In a robot's shoulder joint, twelve long screws hold the gear in its housing. This ring lies under their heads and carries part of the joint's outer seal.

Datum: the gear's front face, z forward.

- Gear: 110 mm across, with twelve holes for M4 on a 102 mm circle, the first at 15°.
- The screws must hold 204 N m by friction between gear and housing.
- A hub of 88.5 mm turns inside the ring.
- A turning plate lies at z = 10.8 mm. A spanner 4 mm thick must fit in front of the ring, so nothing may stand proud.
- A seal sleeve, bore 111.7 mm and 6.3 mm wide, slides back over the ring for service, as far as the housing's edge at z = −0.5 mm. It must then leave the spanner's gap free.
- A rubber band, bore 109.8 mm and 7.6 mm wide, is stretched onto the ring and presses the sleeve forward. For service it is first rolled off the ring.
- 4,000 a year.

The parked sleeve reaches from −0.5 to 5.8 mm, so the ring is made 5.8 mm thick. The two end flush and leave 5 mm for the 4 mm spanner. Outside it is 111 mm, which gives the sleeve 0.7 mm of play. Inside it is 89.5 mm, 0.5 mm clear of the hub all round.

The M4 heads sink into counterbores 4.2 mm deep, and only 1.6 mm of metal is left under them. Each screw must pull at least 204 / (12 × 0.051 × 0.15) = 2.2 kN, taking friction as 0.15, and that is about 100 MPa under the head. On so thin a floor I want steel, so the ring is C45, turned and then drilled.

The counterbores leave 0.8 mm of wall toward the outside, so the seal's seat stays unbroken. The ring's inner and outer rims have 0.3 mm chamfers, which spare the rubber and the sleeve.

The part in CadQuery (millimetres):

```python
"""Shoulder clamp ring."""

import cadquery as cq

CLEAR = {2: 2.4, 2.5: 2.9, 3: 3.4, 4: 4.5, 5: 5.5, 6: 6.6, 8: 9}  # ISO 273
COUNTERBORE = {3: 5.8, 4: 7.4, 6: 11}
CLAMP_RING = {3: 4.4, 4: 5.8}
RING_WALL = 1.5  # seal sleeves and bands

d = 114  # collar and neck
screw = 4  # thread of coupling and gear screws
hub_d = 88.5
gear_circle = 102
gear_screws = 12

land_r = d / 2 - RING_WALL  # sleeve and band lie on this
clamp = CLAMP_RING[screw]


def make_clamp_ring():
    """Sinks the gear's screws, and carries the rubber band or, during service, the seal sleeve.
    Drawn from its front face, z = 0, with z running back to the gear's front face at z = 5.8."""
    return (
        cq.Workplane("XY")
        .circle(land_r)
        .circle(hub_d / 2 + 0.5)
        .extrude(clamp)
        .faces("<Z or >Z")
        .edges()
        .chamfer(0.3)
        .faces("<Z")
        .workplane(origin=(0, 0, 0))
        .polarArray(gear_circle / 2, 180 / gear_screws, 360, gear_screws)
        .cboreHole(CLEAR[screw], COUNTERBORE[screw], screw + 0.2)
    )


result = make_clamp_ring()
```
